Closes the grease-filled case round two spur gears on the side of a robot's wrist.

- Datum: the large gear's axis, x toward the small gear, 120 mm away.
- The case's flat rim follows an arc of 85 mm radius round the datum and one of 67 mm round the small gear, joined by tangents. The rim is about 10 mm wide.
- M5 threads in the rim: 79.5 mm from the datum at 85°, 150°, 210° and 275°; 62 mm from the small gear's axis at −80°, 0° and 80°.
- A 0.5 mm paper gasket lies between. Under it the shaft ends stand 0.5 mm below the rim, the gears 4 mm below.
- Gear tips: 70 mm and 55 mm radius.
- The case is filled through an M8 nipple and relieved through an M8 plug. Both are 8 mm long under the head and must be reachable from outside.
- Splashed with rinse water. 2,000 a year.

With shaft ends only 1 mm below the gasket's upper face, the inside has to be flat, and a flat plate is also the cheapest lid. It is laser cut from 4 mm S235 to the rim's outline, with seven 5.5 mm holes for the M5 screws.

The longest stretch between screws is about 125 mm. The plate has to stay flat there to press the paper gasket, which speaks against thin sheet. The 4 mm also give the two M8 ports about three turns of thread without welded bosses.

The ports sit at x = 70, y = ±50. Nipple and plug reach 4 mm below the plate and over a gear would end only 0.5 mm from its face, so I keep them clear of both. These points lie 86 mm from the large gear's axis and 71 mm from the small one's, outside both tip circles. They also stand on either side of the mesh, so fresh grease crosses the teeth before it reaches the relief plug.

Paint protects it from rinse water.

The part in CadQuery (millimetres):

```python
"""Gear case cover."""

import math
import cadquery as cq

CLEAR = {4: 4.5, 5: 5.5, 6: 6.6, 8: 9, 10: 11, 12: 13.5, 16: 17.5, 20: 24}


def polar(radius, angle, centre=(0, 0)):
    return centre[0] + radius * math.cos(math.radians(angle)), centre[1] + radius * math.sin(math.radians(angle))


SIDE_X = 120
CHEEK_D = (170, 134)
CHEEK_COVER_SCREWS = [polar(79.5, a) for a in (85, 150, 210, 275)] + [polar(62, a, (SIDE_X, 0)) for a in (-80, 0, 80)]


def cheek_outline(plane):
    """The outline round both spur gears."""
    large, small = (d / 2 for d in CHEEK_D)
    lean = math.degrees(math.acos((large - small) / SIDE_X))
    return (
        cq.Workplane(plane)
        .moveTo(*polar(large, lean))
        .threePointArc((-large, 0), polar(large, -lean))
        .lineTo(*polar(small, -lean, (SIDE_X, 0)))
        .threePointArc((SIDE_X + small, 0), polar(small, lean, (SIDE_X, 0)))
        .close()
    )


CHEEK_COVER_T = 4
CHEEK_PORTS = [(70, 50), (70, -50)]  # nipple and relief plug, with the mesh between them
CHEEK_PORT_D = 8


def make_gear_case_cover():
    return (
        cheek_outline("XY")
        .extrude(CHEEK_COVER_T)
        .faces(">Z")
        .workplane(origin=(0, 0, 0))
        .pushPoints(CHEEK_COVER_SCREWS)
        .hole(CLEAR[5])
        .pushPoints(CHEEK_PORTS)
        .hole(CHEEK_PORT_D)
    )


result = make_gear_case_cover()
```
